Partway up each side seam of a robot's ABS skirt, the removable back half needs a firm point to be screwed to, carried by the front half; 800 such points are needed a year, at two heights on both sides. Taking the seam on the skirt's inner face as datum, the M4 screw comes in square to the wall 20 mm behind it, through a 4.5 mm hole, and a stiffening rib 10 mm wide runs along the seam and reaches about 15 mm inward. Fore and aft the skirt's inside curves to a radius of about 245 mm at the lower height and 175 at the upper; the joint must hold against a 45 N push and survive repeated unscrewing.

One shape should serve both heights, so the face gets a radius of 205 mm, between the two walls. Over the width of 56 mm it then departs from either by only some 0.3 mm, which the adhesive fills.

The piece is routed from 12 mm ABS plate, since a laser would melt and char so thick an edge and give off toxic fumes, and bonded to the front half. A notch 11.6 mm wide and 16 deep lets the rib pass, and 11 mm of plate remains behind it to join the two sides. The rear side reaches 28 mm past the seam and takes the screw in its edge: a 5 mm hole, 10 deep, for a heat-set M4 insert, since a thread cut in ABS would wear with each service. The 12 mm thickness leaves 3.5 mm of plastic on either side of that hole.

The model, in build123d:

```python
"""Seam bridge. The origin is the centre of the face's radius, midway through the plate: the seam on the skirt's inner face lies at x = 205, y = 0; x points out of the skirt, y to the back."""

import math
from build123d import *

FILL = 0.8  # line of gap-filling polyurethane round ribs, lugs and discs: a formed shell's inside strays by that much
INSERT_DEPTH = 10
RIB_T = 10
RIB_W = 14
SEAM_SCREW_Y = 20
BRIDGE = (12, 56, 27, 205)
INSERT = {4: (5, 6), 6: (7, 8)}  # heat-set inserts, drawn at the size of the hole that their sheet gives: hole, length


def insert_spot(radius):
    """Where a seam screw's insert sits in a round face about the origin."""
    way = Vector(math.sqrt(radius ** 2 - SEAM_SCREW_Y ** 2), SEAM_SCREW_Y).normalized()
    return Plane(way * radius, (0, 0, 1), way)


def round_face(radius, turn):
    """A circle that starts at that turn."""
    return Rot(0, 0, turn) * Face(Wire.make_circle(radius))


def turned(points):
    """Revolves a profile of (radius, z) about z."""
    with BuildPart(mode=Mode.PRIVATE) as part:
        with BuildSketch(Plane.XZ):
            with BuildLine():
                Polyline(*points, close=True)
            make_face()
        revolve(axis=Axis.Z)
    return part.part


def insert_holes(spots):
    r = INSERT[4][0] / 2
    add([spot * turned([(0, 1), (r, 1), (r, -INSERT_DEPTH), (0, -INSERT_DEPTH - 0.6 * r)]) for spot in spots], mode=Mode.SUBTRACT)


thick, width, depth, radius = BRIDGE
with BuildPart() as part:
    with BuildSketch():
        add(round_face(radius, 180))
        with Locations((radius - depth, 0)):
            RectangleRounded(2 * depth, width, 6, align=(Align.MIN, Align.CENTER), mode=Mode.INTERSECT)
        with Locations((radius, 0)):
            RectangleRounded(2 * (RIB_W + 2), RIB_T + 2 * FILL, 1, mode=Mode.SUBTRACT)
    extrude(amount=thick / 2, both=True)
    insert_holes([insert_spot(radius)])

result = part.part
```
